- One of two beams that join the hulls of a survey catamaran and carry its deck between them.
- Datum: the boat's centreline, with z = 0 on the upper faces of the two foot plates. The beam stands on them at y = ±316.
- A deck ledge, 5 thick and 296 long, is welded to its inner side, centred, from z = 153 to 158.
- An equipment case overhangs the beam, with its underside at z = 182.8.
- Worst load: one hull pushes up with 410 N at y = 390 while the other pulls down.
- Spray, salt, and handling in a van.
- 60 a year.

One weak spot is where the ledge's weld ends, because the metal there is softened: 410 x (390 - 148) = 99 N m. Square tube of 30 x 30 x 2 has a modulus of 1,865 mm³ and sees 53 MPa there, against about 65 beside a weld in 6063. A 25 mm tube with the same wall would see 81 and yield.

A flat-sided tube also gives the ledge a straight seam. I bend the beam from one length, so the shoulders need no mitred welds. Each bend turns 60 degrees at a radius of 100, over three times the tube's width, to keep the walls from buckling. The bends start at y = 173, so the ledge lies wholly on straight tube with 25 to spare.

The top ends at z = 162, clear of the case. Both ends are cut level to stand flat on the feet.

The model, in CadQuery:

```python
"""Crossbeam."""

import math
import cadquery as cq

HULL_Z = 400
TUBE, TUBE_WALL, TUBE_R = 30, 2, 3
DECK_Z = 572
LEG_Y = 316
LEG_ANGLE = 60
BEAM_BEND = 100
FOOT_T = 10
BEAM_RISE = DECK_Z - TUBE / 2 - HULL_Z - FOOT_T
BEAM_SHOULDER = LEG_Y - BEAM_RISE / math.tan(math.radians(LEG_ANGLE))


def rounded_square(size, radius):
    return cq.Sketch().rect(size, size).vertices().fillet(radius)


base = LEG_Y
shoulder = BEAM_SHOULDER
rise = BEAM_RISE
radius = BEAM_BEND

below = base + TUBE * (base - shoulder) / rise

# where each bend meets the leg and the level top
tangent = radius * math.tan(math.radians(LEG_ANGLE / 2))
bend_y = shoulder + tangent * math.cos(math.radians(LEG_ANGLE))
bend_z = rise - tangent * math.sin(math.radians(LEG_ANGLE))
top_y = shoulder - tangent

path = (
    cq.Workplane("YZ")
    .moveTo(-below, -TUBE)
    .lineTo(-bend_y, bend_z)
    .tangentArcPoint((-top_y, rise), relative=False)
    .lineTo(top_y, rise)
    .tangentArcPoint((bend_y, bend_z), relative=False)
    .lineTo(below, -TUBE)
    .wire()
)

section = cq.Plane(origin=(0, -below, -TUBE), xDir=(1, 0, 0), normal=(0, base - shoulder, rise))
outer = cq.Workplane(section).placeSketch(rounded_square(TUBE, TUBE_R)).sweep(path)
bore = (
    cq.Workplane(section)
    .placeSketch(rounded_square(TUBE - 2 * TUBE_WALL, TUBE_R - TUBE_WALL))
    .sweep(path)
)

# the legs end level at z = 0
under = cq.Workplane("XY").rect(2 * TUBE, 3 * below).extrude(-2 * TUBE)
bent = outer.cut(bore).cut(under)

result = bent
```
